A flight controller board needs a lid against fingers, straps and loose wires. It must come off with hand tools and leave the USB socket usable. Make 500 a year.

Datum: the board's centre, with height 0 at the top of four nuts that the lid rests on. Their M3 screws form a 30.5 mm square and rise 4.3 mm above the nuts. The board is 37 × 37 mm, its top 5.5 mm below datum. Motor wires run from 8.5 mm below datum downward. A plate lies 6.3 mm above datum; it is fitted after the lid and comes off before it.

The USB-C socket is on the left edge, 3 mm forward of centre and 3.85 mm below datum. It stands out 1.2 mm past the board. A plug seats only if the socket's mouth is no more than 0.45 mm behind the lid's outer face. The lid has to go on from above, past the socket.

The USB socket makes this more than a flat lid: its mouth must end up inside the lid's side wall, yet the lid comes down from above. I solve that with a small sideways push. The four screw holes are slots with 0.6 mm of travel. The lid goes on shifted to the left, clears the socket by 0.2 mm, and is then pushed over it. With the screws centred in the slot ends, the mouth is 0.4 mm behind the outer face, only 0.05 mm inside the limit, and a bend isn't that exact. So the lid must be pushed until the slot ends touch the screws, and held there while the nuts are tightened. That takes up another 0.2 mm of play: the mouth ends 0.2 mm behind the face, with 0.25 mm left for the bend's error, and a plug seats.

The lid is 0.8 mm 5052-H32, laser-cut and bent, an alloy that takes the tight 0.8 mm inside radius. The top is 38 mm long. Two skirts reach 7.7 mm below datum, past the board's edge but 0.8 mm short of the motor wires.

The skirts are only 23 mm long, so the bends end about 2 mm before the screw slots and don't distort them. The left one has a 9.6 × 3.8 mm opening for the socket. Its top edge is only 1.15 mm from the end of the bend, where 1.6 mm (twice the sheet) is the usual least, so bending would distort it. It is therefore milled after bending, not laser-cut with the rest.

The part in CadQuery (millimetres):

```python
"""Stack cover. Sheet with two skirts; z = 0 is the underside of its top."""

import cadquery as cq

PIVOT_HEAD = 2
BELLY_T = 3
SHIM_T = 0.5
ARM_T = 6
DECK_T = 3
Z_BELLY = PIVOT_HEAD
Z_ARM = Z_BELLY + BELLY_T + SHIM_T
Z_DECK = Z_ARM + ARM_T + SHIM_T
Z_BAY = Z_DECK + DECK_T
M3_CLEAR = 3.4
STACK_PITCH = 30.5
BOARD_T = 1.6
BOARD_R = 2
NUT_H = 2.4
THIN_NUT_H = 1.5
GROMMET_LONG = 3.5
GROMMET_SHORT = 2
GROMMET_SQUEEZE = 0.4
FC_W = 37
Z_ESC = Z_BAY + THIN_NUT_H + GROMMET_SHORT
Z_FC = Z_ESC + BOARD_T + GROMMET_LONG + GROMMET_SHORT
Z_LID = Z_FC + BOARD_T + GROMMET_LONG - GROMMET_SQUEEZE + NUT_H
LID_T, LID_BEND, LID_L, SKIRT_L, SKIRT_H = 0.8, 0.8, 38, 23, 8.5
LID_SLIDE = 0.6  # the cover goes on so far to the left, and is then pushed over the USB socket
USB_X = -3
USB_W = 9.6
USB_H = 3.8
USB_R = 0.8
USB_UP = 1.65
USB_DOWN = Z_LID - Z_FC - BOARD_T - USB_UP

inner = FC_W / 2 + LID_BEND
skirt_base = cq.Workplane("XY", origin=(0, 0, LID_T - SKIRT_H))
cavity = (
    skirt_base.box(SKIRT_L, 2 * inner, SKIRT_H - LID_T, centered=(True, True, False))
    .edges("|X and >Z")
    .fillet(LID_BEND)
)
skirts = (
    skirt_base.box(SKIRT_L, 2 * (inner + LID_T), SKIRT_H, centered=(True, True, False))
    .edges("|X and >Z")
    .fillet(LID_BEND + LID_T)
    .cut(cavity)
)
top = (
    cq.Workplane("XY")
    .box(LID_L, FC_W, LID_T, centered=(True, True, False))
    .edges("|Z")
    .fillet(BOARD_R)
)
slots = (
    cq.Workplane("XY", origin=(0, LID_SLIDE / 2, 0))
    .rarray(STACK_PITCH, STACK_PITCH, 2, 2)
    .slot2D(LID_SLIDE + M3_CLEAR, M3_CLEAR, 90)
    .extrude(LID_T)
)
usb = (
    cq.Workplane("XZ", origin=(USB_X, -FC_W / 2, -USB_DOWN))
    .rect(USB_W, USB_H)
    .extrude(LID_BEND + LID_T)
    .edges("|Y")
    .fillet(USB_R)
)

result = skirts.union(top).cut(slots).cut(usb)
```
